- Houses an outlet check valve inside a pump bellows: liquid enters from the bellows, lifts a poppet and passes into the head.
- Datum: floor of the head's valve bore. The bore is 34.5 mm, tapped M36 × 1.5 from 3 mm to the head's face at 20 mm.
- Poppet: 45° cone, 16 to 23.5 mm across, on guide ribs of 29.6 mm. Shut, its 22 mm diameter lies 40 mm from the floor. It lifts 5 mm towards the floor, which stops it.
- Flow 40 L/min. Back pressure up to 0.3 MPa when shut.
- Room: the bellows' end comes within 68 mm of the floor, and its bore within 24 mm of the valve's axis.
- Hot acid; no metal or rubber.
- 400 a year, removable for service.

A cup screwed into the head makes the valve replaceable without any fastener in the acid. It is turned from PTFE rod, and only the key slot is milled.

The 30 mm bore guides the ribs with 0.2 mm all round and is 40 mm deep, which sets the closed position. At its bottom a 20 mm opening has a 1 mm, 45° chamfer as the seat. At 0.3 MPa the poppet presses with 0.3 × 380 = 114 N on 66 mm² of projected seat, or 1.7 MPa, which is modest for PTFE.

A plain 34 mm nose, 5 mm long, finds the bore before the M36 thread starts. About 14 mm of full thread then engages, ample for the 0.3 kN that back pressure puts on the case.

The cup ends at 48 mm, 20 mm short of the bellows' end. A slot across that end, 6 mm wide and 3 mm deep, takes a flat key.

The model, in build123d:

```python
"""Discharge case."""

from build123d import *

CASE_THREAD = (36, 1.5)
EDGE = 0.5
LEAD = 1.2
GALLERY_D = 20
SEAT = 1
CASE_BORE, CASE_ROOM, CASE_L, CASE_NOSE_D, CASE_NOSE_L = 30, 40, 48, 34, 5
KEY_W = 6
KEY_L = 3
POCKET_D, POCKET_L = 24.5, 3
UP, CUT = (Align.CENTER, Align.CENTER, Align.MIN), Mode.SUBTRACT


def disc(d, z0, z1, mode=Mode.ADD):
    with Locations((0, 0, z0)):
        Cylinder(d / 2, z1 - z0, align=UP, mode=mode)


def cone(d0, d1, z0, z1, mode=Mode.ADD):
    with Locations((0, 0, z0)):
        Cone(d0 / 2, d1 / 2, z1 - z0, align=UP, mode=mode)


def rims(part, d, *heights):
    """The circular edges of diameter d at these heights."""
    circles = part.edges().filter_by(GeomType.CIRCLE)
    return [e for e in circles if abs(2 * e.radius - d) < 0.01 and any(abs(e.arc_center.Z - z) < 0.01 for z in heights)]


seated = True

with BuildPart() as case:
    disc(CASE_NOSE_D, 0, CASE_NOSE_L)
    cone(CASE_NOSE_D, CASE_THREAD[0], CASE_NOSE_L, CASE_NOSE_L + LEAD)
    disc(CASE_THREAD[0], CASE_NOSE_L + LEAD, CASE_L)
    chamfer(rims(case, CASE_THREAD[0], CASE_L), EDGE)
    disc(CASE_BORE, 0, CASE_ROOM, CUT)
    Hole(GALLERY_D / 2)
    if seated:
        chamfer(rims(case, GALLERY_D, CASE_ROOM), SEAT)
    else:
        disc(POCKET_D, CASE_ROOM, CASE_ROOM + POCKET_L, CUT)
    with Locations((0, 0, CASE_L - KEY_L)):
        Box(2 * CASE_BORE, KEY_W, KEY_L, align=UP, mode=CUT)

result = case.part
```
